A pair of these links, one on each side of a prosthetic hand's middle finger, makes the outer joint bend along with the knuckle; 2,000 are needed a year. Each joins two pivots of 2.45 mm diameter, 46.67 mm apart, and runs in a gap of 1.5 mm between the joint's cheek and the pivot's head. The finger's aluminium tube lies against its outer face and is fastened to it by an M1.6 screw, 7.5 mm from the front pivot. When the stretched finger is pressed back at its tip, 225 N pushes the link endwise, and sweat reaches it every day.

Everything this link does lies in one plane, so it can be a flat strip, laser cut from 304 sheet without a die or a casting. At 1.2 mm it leaves 0.3 mm of play in the gap.

Endwise push is the case to check. A free strip 3.2 mm wide and 1.2 mm thick over 46.7 mm would buckle at about 400 N, against 225 N here, and the screw and the tube's wall steady it further. The weakest section is at the M1.6 thread, where 1.6 × 1.2 mm remains: 117 MPa.

Round each pivot the strip grows to a 4.4 mm eye, which leaves 0.95 mm beside the hole. The eyes are reamed to 2.5 mm after cutting, because a laser edge is too rough and tapered to run on. The thread is tapped in the link, so the tube needs only a countersunk hole and no nut has to fit inside the finger.

CAD program (FreeCAD, mm):

```python
"""Long coupling link."""

import math
import FreeCAD as App
import Part
from FreeCAD import Vector

PIVOT = 2.5
LONG = 41.5
ROCKER = (-5, 3.5)  # where the coupling links turn on the base
JOINT_Z = 7.5
BIG_EYE_R = 2.2
LINK_T = 1.2
SEGMENT_SCREW = 7.5
Z = Vector(0, 0, 1)


def bar(a, b, width, eye_r):
    """A straight bar with a round eye at each end."""
    way = (b - a).normalize()
    side = Z.cross(way) * (width / 2)
    neck = way * math.sqrt(eye_r**2 - (width / 2) ** 2)  # from an eye's centre to where the bar's sides meet it
    a_left, a_right = a + neck + side, a + neck - side
    b_left, b_right = b - neck + side, b - neck - side
    return Part.Face(Part.Wire([
        Part.Arc(a_left, a - way * eye_r, a_right).toShape(),
        Part.LineSegment(a_right, b_right).toShape(),
        Part.Arc(b_right, b + way * eye_r, b_left).toShape(),
        Part.LineSegment(b_left, a_left).toShape(),
    ]))


def drill(at, d):
    """A cutter for a hole right through the link."""
    return Part.makeCylinder(d / 2, LINK_T + 2, Vector(*at, -1))


LINK_W = 3.2


def on_link(length, x):
    return (x, ROCKER[1] + (JOINT_Z - ROCKER[1]) * (x - ROCKER[0]) / (length - ROCKER[0]))


def segment_screw(length):
    return on_link(length, length - SEGMENT_SCREW)


def coupling_link_holes(length):
    return [*(drill(p, PIVOT) for p in (ROCKER, (length, JOINT_Z))), drill(segment_screw(length), 1.6)]


length = LONG

eyes = Vector(*ROCKER, 0), Vector(length, JOINT_Z, 0)
link = bar(*eyes, LINK_W, BIG_EYE_R).extrude(Z * LINK_T)
link = link.cut(coupling_link_holes(length))

result = link
Part.show(result)
```
